A wheeled unmanned aeroplane of 35 kg needs the spring that joins its two main wheels under the belly. Heights are above the ground; lengths are from the middle of the bolt pattern.

- Energy: a sink of 2.1 m/s, level or with one side first, with about 1.5 kN a wheel at most. The wing still carries most of the weight.
- Wheels: track 700 mm, axle height 53 mm, 14 mm ahead of the pattern's middle. Each stub axle has a 10 mm shank and a flange that seats 329 mm from the centre line.
- Mounting: four M6 bolts in 10 mm sleeves at ±80 mm across and ±38.5 mm along. Rubber above and below lets the spring rock by 2.5°; its top face lies at 222 mm.
- Belly recess: 106 mm long at its roof, opening downward.
- Stones and wet grass. 40 a year.

The spring must take 77 J, plus the drop of the weight that the wing no longer carries, without yielding. Per kilogram, 7075-T6 at 420 MPa stores more than spring steel at 1,000 MPa, so I use 9.53 mm plate of it.

The moment is greatest over the mounts: 1,500 N × 270 mm on a 64 mm wide root gives 418 MPa. Holes there would raise that, so the bolts pass through ears outside the 64 mm strip. Their 11.5 mm holes leave the sleeves room to rock. The eight corners where the ears meet the strip have a 25 mm radius. The inner four see the full 418 MPa, and 7075-T6 yields at about 500 MPa, so a notch that raises the stress by a fifth makes the metal yield there, and repeated hard landings then crack it. A sharp corner raises it by far more. With 25 mm I estimate a rise of about 38% if the strip were pulled, and under half of that, 17%, as it is bent: 418 MPa × 1.17 = 489 MPa, which only just clears yield. The outer four radii end 2 mm before the arch begins, so the ears stay flat.

Outward the moment falls, and the width tapers to 36 mm. Only the trailing edge runs in, which puts the axle 14 mm forward.

The blank is cut flat by water jet, because a laser leaves fine cracks in the edges of 7075. Its edges are smoothed and rounded, and then it is rolled. Hard 7075 cracks in tight bends, so the arch has a 220 mm radius and the knee 86 mm, eight thicknesses on its inside, which is near the limit and calls for a trial bend. Axle and bolt holes are finished after rolling, in a jig. Paint protects it.

The part in CadQuery (millimetres):

```python
"""Main bow. The origin is the middle of its top face, 222 mm above the ground; x runs across, y aft and z up."""

import math
import cadquery as cq

WHEEL_D = 106
TRACK = 700
AXLE_Z = WHEEL_D / 2
HUB_BOSS = 22
INBOARD_BEARING = (10, 22, 6, 13.8)  # 6900, on the thick step of a main wheel's stub axle
COLLAR_L = 10
FORK_HALF = HUB_BOSS / 2 + COLLAR_L
BOW_T, BOW_TOP, BOW_R, BOW_ANGLE, BOW_STRAIGHT, BOW_KNEE = 9.53, 222, 220, 60, 10, 86
BOW_FOOT = 36
BOW_ROOT = 64
BOW_BOLTS = (80, 77)
BOW_EAR, BOW_EAR_HOLE = (51, 56, 26), 11.5  # the bolts pass through ears and leave the spring whole: reach from its middle, width at the base and at the tip
BOW_EAR_BLEND = 25  # radius where an ear meets the spring, which would yield at a sharp corner
BOW_X = TRACK / 2 - FORK_HALF
BOW_FLAT = BOW_X - BOW_R * math.sin(math.radians(BOW_ANGLE)) - BOW_STRAIGHT * math.cos(math.radians(BOW_ANGLE)) - BOW_KNEE * (1 - math.sin(math.radians(BOW_ANGLE)))


def sin(degrees):
    return math.sin(math.radians(degrees))


def cos(degrees):
    return math.cos(math.radians(degrees))


def around(centre, r, turn):
    """The point at a radius from a centre, turned down from the top."""
    return (centre[0] + r * sin(turn), centre[1] + r * cos(turn))


def bow_ears():
    reach, base, tip = BOW_EAR
    half = [(base / 2, BOW_ROOT / 2), (tip / 2, reach), (-tip / 2, reach), (-base / 2, BOW_ROOT / 2)]
    ear = cq.Workplane("XY").polyline(half + [(x, -y) for x, y in half[::-1]]).close().extrude(-BOW_T)
    return (
        cq.Workplane("XY")
        .rect(2 * (BOW_FLAT - 1), BOW_ROOT)  # the flat of the spring, into which the ears blend
        .extrude(-BOW_T)
        .union(ear.translate((BOW_BOLTS[0], 0, 0)))
        .union(ear.translate((-BOW_BOLTS[0], 0, 0)))
        .edges("|Z")
        .filter(lambda e: abs(e.Center().y) > reach - 1)
        .fillet(9)
        .edges("|Z")
        .filter(lambda e: abs(abs(e.Center().y) - BOW_ROOT / 2) < 0.01 and abs(e.Center().x) < BOW_FLAT - 2)
        .fillet(BOW_EAR_BLEND)
    )


front, axle = -BOW_ROOT / 2, AXLE_Z - BOW_TOP
arc = (BOW_FLAT, -BOW_R)
knee = (BOW_X - BOW_KNEE, -BOW_R + (BOW_R - BOW_KNEE) * cos(BOW_ANGLE) - BOW_STRAIGHT * sin(BOW_ANGLE))
knee_middle = (BOW_ANGLE + 90) / 2

leg = (
    cq.Workplane("XZ", origin=(0, front, 0))
    .moveTo(0, 0)
    .lineTo(BOW_FLAT, 0)
    .threePointArc(around(arc, BOW_R, BOW_ANGLE / 2), around(arc, BOW_R, BOW_ANGLE))
    .lineTo(*around(knee, BOW_KNEE, BOW_ANGLE))
    .threePointArc(around(knee, BOW_KNEE, knee_middle), around(knee, BOW_KNEE, 90))
    .lineTo(BOW_X, axle - BOW_FOOT)
    .lineTo(BOW_X - BOW_T, axle - BOW_FOOT)
    .lineTo(*around(knee, BOW_KNEE - BOW_T, 90))
    .threePointArc(around(knee, BOW_KNEE - BOW_T, knee_middle), around(knee, BOW_KNEE - BOW_T, BOW_ANGLE))
    .lineTo(*around(arc, BOW_R - BOW_T, BOW_ANGLE))
    .threePointArc(around(arc, BOW_R - BOW_T, BOW_ANGLE / 2), around(arc, BOW_R - BOW_T, 0))
    .lineTo(0, -BOW_T)
    .close()
    .extrude(-BOW_ROOT)
)

taper = []  # the trailing edge runs in along the large arc
for k in range(9):
    turn, edge = BOW_ANGLE * k / 8, front + BOW_ROOT + (BOW_FOOT - BOW_ROOT) * k / 8
    corners = ((BOW_R + 5, edge), (BOW_R + 5, BOW_ROOT), (BOW_R - 15, BOW_ROOT), (BOW_R - 15, edge))
    taper.append(cq.Wire.makePolygon([cq.Vector(BOW_FLAT + r * sin(turn), y, r * cos(turn) - BOW_R) for r, y in corners], close=True))
leg = leg.cut(cq.Workplane(obj=cq.Solid.makeLoft(taper)))
leg = leg.cut(cq.Workplane(obj=cq.Solid.extrudeLinear(taper[-1], [], cq.Vector(cos(BOW_ANGLE), 0, -sin(BOW_ANGLE)) * 20)))

waist = -BOW_R * (1 - cos(BOW_ANGLE)) - 8
foot = (
    cq.Workplane("YZ", origin=(BOW_X - 50, 0, 0))
    .moveTo(front - 5, axle)
    .lineTo(front, axle)
    .threePointArc((front + BOW_FOOT / 2, axle - BOW_FOOT / 2), (front + BOW_FOOT, axle))
    .lineTo(front + BOW_FOOT, waist)
    .lineTo(BOW_ROOT, waist)
    .lineTo(BOW_ROOT, axle - 50)
    .lineTo(front - 5, axle - 50)
    .close()
    .extrude(60)
)
bore = (
    cq.Workplane("YZ", origin=(BOW_X - 50, 0, 0))
    .center(front + BOW_FOOT / 2, axle)
    .circle(INBOARD_BEARING[0] / 2)
    .extrude(60)
)

result = (
    leg.cut(foot)
    .cut(bore)
    .mirror("YZ", union=True)
    .union(bow_ears())
    .faces(">Z")
    .workplane(origin=(0, 0, 0))
    .rarray(2 * BOW_BOLTS[0], BOW_BOLTS[1], 2, 2)
    .hole(BOW_EAR_HOLE)
)
```
